- Carries the turning joint of a palletizer's wrist. It hangs below the mast, so low mass helps. Datum: the joint's axis.
- Above: four 25.4 mm pillars at ±70 mm in both directions, each taking an M10 screw from below.
- Below: a crossed-roller ring, 120 mm outside, 15 mm high. Its outer ring stands still and takes eight M5 x 25 screws on a 105 mm circle, which reach 15.4 mm past its top face. Its inner ring, 85 mm outside, turns with a hub that passes up through the middle.
- An M12 x 1 switch, 70 mm from the axis, looks down at the hub.
- Load: 1.1 kN hanging and up to 300 Nm of tilt.
- 25 a year.

The ring must be centred on the axis, and eight M5 screws in clearance holes won't do that. A recess 120.02 mm in diameter and 3.2 mm deep, milled into the underside, locates it and leaves the screws to clamp.

The plate is 19 mm thick, so 15.9 mm remains above the recess. That takes all 15.4 mm of the M5 screws, three diameters of thread, which suits aluminium. A tilt of 300 Nm pulls the worst screw with 4 x 300 / (8 x 0.105) = 1.4 kN, far less than its preload.

The middle is open at 88 mm, so the turning inner ring clears the plate by 1.5 mm all round while the outer ring still has a broad seat.

The outline is a 176 mm square with rounded corners, giving 18 mm from each pillar screw to the edge. It is laser cut from 6061 plate; milling, drilling and tapping follow, then anodising.

The model, in build123d:

```python
"""Bearing plate."""

import math
from build123d import *

def grid(us, vs):
    return [(u, v) for u in us for v in vs]


def pair(half, about=0):
    return (about - half, about + half)


def square(half_u, half_v=None, about=(0, 0)):
    return grid(pair(half_u, about[0]), pair(half_u if half_v is None else half_v, about[1]))


def row(first, pitch, count):
    return [first + k * pitch for k in range(count)]


def ring(pcd, count, first=0):
    return [(pcd / 2 * math.cos(a), pcd / 2 * math.sin(a)) for a in map(math.radians, row(first, 360 / count, count))]


T16 = 15.88
T19 = 19.05
CLEAR = {3: 3.4, 4: 4.5, 5: 5.5, 6: 6.6, 8: 9, 10: 11, 12: 13.5, 16: 17.5}  # ISO 273 medium
PILLARS = square(70)
RING_OD = 120
RING_SPLIT = 85
RING_SEAT = T19 - T16
RING_OUTER = ring(105, 8, 22.5)
R_SWITCH = (70, 0)
AXES = {"X": (1, 0, 0), "Y": (0, 1, 0), "Z": (0, 0, 1)}
CUT = Mode.SUBTRACT


def plane(axis, level):
    """The sketch plane across an axis: its points read (y, z), (x, z) or (x, y)."""
    return {"X": Plane.YZ.offset(level), "Y": Plane.XZ.offset(-level), "Z": Plane.XY.offset(level)}[axis]


def pull(sketch, axis, span, mode=Mode.ADD):
    extrude(sketch.sketch, amount=span[1] - span[0], dir=AXES[axis], mode=mode)


def pad(axis, span, corners, r=0, mode=Mode.ADD):
    """An outline with rounded corners, extruded."""
    with BuildSketch(plane(axis, span[0])) as outline:
        Polygon(*corners, align=None)
        if r:
            fillet(outline.vertices(), r)
    pull(outline, axis, span, mode)


def slab(axis, span, us, vs, r=0, mode=Mode.ADD):
    pad(axis, span, [(us[0], vs[0]), (us[1], vs[0]), (us[1], vs[1]), (us[0], vs[1])], r, mode)


def boss(axis, span, d, at=((0, 0),), mode=Mode.ADD):
    with BuildSketch(plane(axis, span[0])) as circles:
        with Locations(*at):
            Circle(d / 2)
    pull(circles, axis, span, mode)


def holes(axis, span, d, at=((0, 0),)):
    """A hole of a thread's own size is tapped."""
    boss(axis, span, d, at, CUT)


span = (-RING_SEAT, T16)
with BuildPart() as plate:
    slab("Z", span, pair(88), pair(88), 18)
    holes("Z", span, CLEAR[10], PILLARS)
    holes("Z", span, RING_SPLIT + 3)
    holes("Z", (-RING_SEAT, 0), RING_OD + 0.02)
    holes("Z", span, 5, RING_OUTER)
    holes("Z", span, 12, [R_SWITCH])

result = plate.part
```
